After each joint a puff of air has to clean a soldering tip at 400 °C. Please design the nozzle.

Origin is the tip's point, with the iron's axis as z, upwards; x is to the right and y away from the operator. Air at 4 bar comes from a block whose underside is at z 66. Its outlet is a hole 4.1 mm in diameter and 6 mm deep, at x 10, y 28, facing down. The joint there must be tight and needs no undoing.

The stream should cross the axis 2 mm above the point, from about 10 mm away. It must blow away from the operator and to the left: 130 degrees from x towards y, dipping 35 degrees. The iron's sleeve is 11 mm in diameter from z 17 to 62, its nut 19.4 mm above z 57. Keep at least 3 mm off both. One per machine, 200 machines a year.

The outlet is behind the iron, but the air has to come from in front of it. The nozzle therefore passes the iron and turns back. A single bent tube does this with no joint near the heat, and stainless 304 stands the radiation, though the tube's end comes within about 5 mm of the tip's side.

The tube is 4 mm outside with 1 mm walls, which fits the hole and leaves a 2 mm bore. It enters by 4 mm and is glued with retaining compound, which also seals.

It runs straight down to about z 57, then slants forwards past the sleeve's right side with 4.5 mm of air between them. A second bend, of about 98 degrees and in another plane, aims it at the tip. Both bends have a radius of 8 mm, twice the tube's diameter, so one former serves. After the last bend nearly 6 mm of straight tube remains to direct the stream.

CAD program (build123d, mm):

```python
"""Air jet. The tip's point lies at x -48, y -87, z 73 here; the axes run as in the brief."""

import math
from build123d import *

X = Vector(1, 0, 0)
BLOCK_Z = (144, 181)
FLOAT = 5
ARM_Z = (151, BLOCK_Z[1] - FLOAT)
IRON_X = -48
IRON_Y = -87
TIP_Z = 73
AIR_Y = -59
AIR_H = 12
JET_X = -38
AIR_Z = ARM_Z[0] - AIR_H
JET_D, JET_WALL, JET_IN, JET_DROP, JET_R = 4, 1, 4, 13, 8
JET_SWING, JET_DIP, JET_AIM, JET_GAP, JET_TAIL = 130, 35, 2, 10, 15
JET_WAY = X.rotate(Axis.Y, JET_DIP).rotate(Axis.Z, JET_SWING)
JET_MOUTH = Vector(IRON_X, IRON_Y, TIP_Z + JET_AIM) - JET_WAY * JET_GAP
JET_LINE = [Vector(JET_X, AIR_Y, AIR_Z + JET_IN), Vector(JET_X, AIR_Y, AIR_Z - JET_DROP), JET_MOUTH - JET_WAY * JET_TAIL, JET_MOUTH]

with BuildPart() as jet:
    with BuildLine() as path:
        here = JET_LINE[0]
        for before, corner, after in zip(JET_LINE, JET_LINE[1:], JET_LINE[2:]):
            way, on = (corner - before).normalized(), (after - corner).normalized()
            cut = JET_R * math.tan(math.radians(way.get_angle(on) / 2))
            Line(here, corner - way * cut)
            here = TangentArc(corner - way * cut, corner + on * cut, tangent=way) @ 1
        Line(here, JET_MOUTH)
    with BuildSketch(Plane(JET_LINE[0])):
        Circle(JET_D / 2)
        Circle(JET_D / 2 - JET_WALL, mode=Mode.SUBTRACT)
    sweep(path=path.wire())

result = jet.part
```
